- An ornament for the front of a toy robot's leg: it should look like a working hydraulic ram, but nothing moves.
- It sits on a flat strip, 4.8 mm wide, that runs down the leg from 1.6 to 50 mm below the datum, a point in line with its face and its middle.
- Two 2.5 mm holes, square to the strip and 6 mm deep, lie on its middle line 32 and 42 mm below the datum. The leg's two halves, which are screwed together, meet along this line, so half of each hole lies in either.
- Room: 52 mm long, 14 mm wide and 7 mm proud of the strip.
- The leg is white and this piece black, without paint.
- The leg swings 6° each way about 80 times a minute, and the toy gets dropped from 0.85 m.
- One for each leg, 240,000 a year.

Since nothing moves, rod, bellows and cylinder can be one black ABS moulding with a flat back. All that shows faces forward, and hollow, groove and pegs face straight back, so the mould opens straight off the strip without slides. Its parting line follows the back edge of the block, but climbs 0.6 mm along the rod, which is widest there.

The upper half is a half-round rod with eight bellows rings at 2 mm pitch, swelling between 2.7 and 3.2 mm radius. Below it a block, 25 mm long, up to 11.4 mm wide and 4.4 mm high with bevelled edges, plays the cylinder. Solid, that block would sink at its face, so it is hollowed from behind to a 1.6 mm roof and walls of about 1.5 mm.

Two 2.4 mm pegs stand 2.6 mm out of the back and enter the holes, where they are cemented once the leg is screwed together, for they bridge its seam. Inside the hollow, each peg grows from a thicker post, so a knock doesn't tear it from a thin wall. Two pegs also keep the trim in line with the leg.

Rod and posts would sink too if they were solid: the rod would be up to 3.8 mm thick, and the posts 3.4 mm behind the 1.6 mm roof. So the rod has a groove in its back, 2.4 mm wide and 1.8 mm deep, from 3.4 to 25.4 mm below the datum, which leaves it 1 to 2 mm thick. Each peg has a 1.2 mm hole up its middle, 5.4 mm deep, to the roof, which leaves its post a wall of 1.1 mm. The strip hides both.

The part in FreeCAD (millimetres):

```python
"""Shin trim. A mock piston; its flat back lies on z = 0 and it hangs down along -y."""

import math

import FreeCAD as App
import Part
from FreeCAD import Vector

DRAFT = 0.7  # degrees
PEG_D = 2.4
TRIM_PEGS = (32, 42)


def both(half):
    """A symmetric outline from its +x half, which starts and ends on the centre line."""
    side = half[1:-1]
    return (*side, *((-c[0], *c[1:]) for c in reversed(side)))


def outline(corners, w, inset=0.0):
    """The closed wire through corners (x, y, radius) at z = w, moved inward by inset."""
    at = [Vector(c[0], c[1], w) for c in corners]
    hand = math.copysign(1, sum(a.cross(b).z for a, b in zip(at, at[1:] + at[:1])))
    bends = []
    for k, corner in enumerate(corners):
        come = (at[k] - at[k - 1]).normalize()
        go = (at[(k + 1) % len(at)] - at[k]).normalize()
        turn = math.atan2(come.cross(go).z, come.dot(go))
        left = Vector(-come.y - go.y, come.x + go.x, 0).normalize()
        tip = at[k] + left * (hand * inset / math.cos(turn / 2))
        r = max(corner[2] - inset * hand * math.copysign(1, turn), 0.15) if len(corner) > 2 else 0
        run, rise = r * abs(math.tan(turn / 2)), r * (1 / math.cos(turn / 2) - 1)
        bends.append((tip - come * run, tip + left * math.copysign(rise, turn), tip + go * run))
    edges = []
    for bend, following in zip(bends, bends[1:] + bends[:1]):
        if (bend[0] - bend[2]).Length > 1e-6:
            edges.append(Part.Arc(*bend).toShape())
        edges.append(Part.LineSegment(bend[2], following[0]).toShape())
    return Part.Wire(edges)


def taper(length, draft=DRAFT):
    return length * math.tan(math.radians(draft))


def prism(corners, a, b):
    """The outline at a, drawn to b and narrowing by the draft."""
    return Part.makeLoft([outline(corners, a), outline(corners, b, taper(b - a))], True, True)


def pin(at, d, a, b):
    """A round of diameter d at a, drawn to b and narrowing by the draft."""
    return Part.makeCone(d / 2, d / 2 - taper(b - a), b - a, Vector(*at, a))


def bore(at, d, a, b):
    return Part.makeCylinder(d / 2, b - a, Vector(*at, a))


def turned(z, profile):
    """A profile of (radius, y, corner radius), revolved about the line along y at height z."""
    centre, axis = Vector(0, 0, z), Vector(0, 1, 0)
    face = Part.Face(outline(profile, z))
    face.rotate(centre, axis, 90)  # the seam runs along the underside
    return face.revolve(centre, axis, 360)


def block(inset):
    return both((
        (0, -50.4 + inset),
        (4.4 - inset, -50.4 + inset, 1.5),
        (5.2 - inset, -36),
        (5.7 - inset, -34.5),
        (5.7 - inset, -25.4 - inset, 1.5),
        (0, -25.4 - inset),
    ))


bellows = [(r, -y) for k in range(8) for r, y in ((2.7, 9.6 + 2 * k), (3.2, 10.6 + 2 * k))]
rod = turned(0.6, ((0, -1.4), (3, -1.8, 2.2), (3, -9), *bellows, (2.7, -26.5), (0, -26.5)))
rod = rod.cut(Part.makeBox(10, 30, 5, Vector(-5, -30, -5)))

trim = Part.makeLoft([outline(block(0), 0), outline(block(0), 2.8, 0.1), outline(block(0), 4.4, 1.3)], True, True)
trim = trim.fuse(rod).removeSplitter()
trim = trim.cut(prism(block(1.5), -1, 2.8).cut([bore((0, -down), PEG_D + 1, -2, 5) for down in TRIM_PEGS]))
trim = trim.fuse([bore((0, -down), PEG_D, -2.6, 1) for down in TRIM_PEGS]).removeSplitter()
groove = both(((0, -25.4), (1.2, -25.4), (1.2, -3.4), (0, -3.4)))  # with the holes up the pegs, it keeps rod and face from sinking
trim = trim.cut([prism(groove, -1, 1.8), *(pin((0, -down), 1.2, -3, 2.8) for down in TRIM_PEGS)])

result = trim.removeSplitter()
Part.show(result)
```
